A robot's two trays hang between its arms, and a cross member ties the arms together and carries the trays' rear.

- The arms' steel cores stand parallel, with inner faces 534 mm apart. An M6 screw comes through each core from outside.
- The tray carrier's side plates hang on the member 15 to 18 mm inside each core, through round holes cut to suit it.
- The member is slid in from the side, through both plates and the walls of a plastic tray housing. The housing hangs on it too, by walls 35 to 37 mm inside each core.
- Worst load: trays and food together, 137 N, if a second cross member ahead of it carries nothing.
- Spilled drinks run over it, and it can't be reached for wiping.
- 150 a year.

It has to slide through round holes and meet a screw at each end, so it is a plain round bar: 12 mm, cut to 534 mm, faced, and tapped M6 with 15 mm of thread at both ends. The faced ends bear on the cores, so the length also sets the distance between the arms.

Spills reach it and cloths don't, which rules out plated steel that would be scratched on its way in. Stainless 303 needs no finish, and cuts and taps well.

The load hangs close to the ends. Even with all of it on the housing's walls, half of 137 N at 37 mm is only 2.5 N m, or 15 MPa. Even if all of it hung in the middle, 137 × 534 / 4 gives 18 N m and about 108 MPa, which the bar still bears. A 0.5 mm chamfer at each end leads it through the holes without scraping the plastic.

CAD program (CadQuery, mm):

```python
"""Tray bar."""

import cadquery as cq

ARM_Y = 270
TRAY_BAR_D = 12
CORE_T = 6


def turned(*profile):
    """A piece revolved about Z from its corners (diameter, z)."""
    return (
        cq.Workplane("XZ")
        .polyline([(d / 2, z) for d, z in profile])
        .close()
        .revolve(360, (0, 0), (0, 1))
    )


PITCH = {3: 0.5, 4: 0.7, 5: 0.8, 6: 1, 8: 1.25, 10: 1.5}
CHAMFER = 0.5


def thread_depths(d):
    """A blind thread's tap drill, threaded depth and drilled depth to the point."""
    core = round(d - PITCH[d] + 0.01, 1)
    return core, 2.5 * d, 2.5 * d + 3 * PITCH[d] + 0.3 * core


def blind_thread(d, z, way):
    """Corners of a tapped hole from the face at z, from its mouth to its point."""
    core, deep, point = thread_depths(d)
    return [(d, z), (d, z + way * deep), (core, z + way * deep), (core, z + way * (point - 0.3 * core)), (0, z + way * point)]


TRAY_BAR_L = 2 * ARM_Y - CORE_T
d = TRAY_BAR_D
length = TRAY_BAR_L
thread = 6
c = CHAMFER

result = turned(
    *blind_thread(thread, 0, 1)[::-1],
    (d - 2 * c, 0),
    (d, c),
    (d, length - c),
    (d - 2 * c, length),
    *blind_thread(thread, length, -1),
)
```
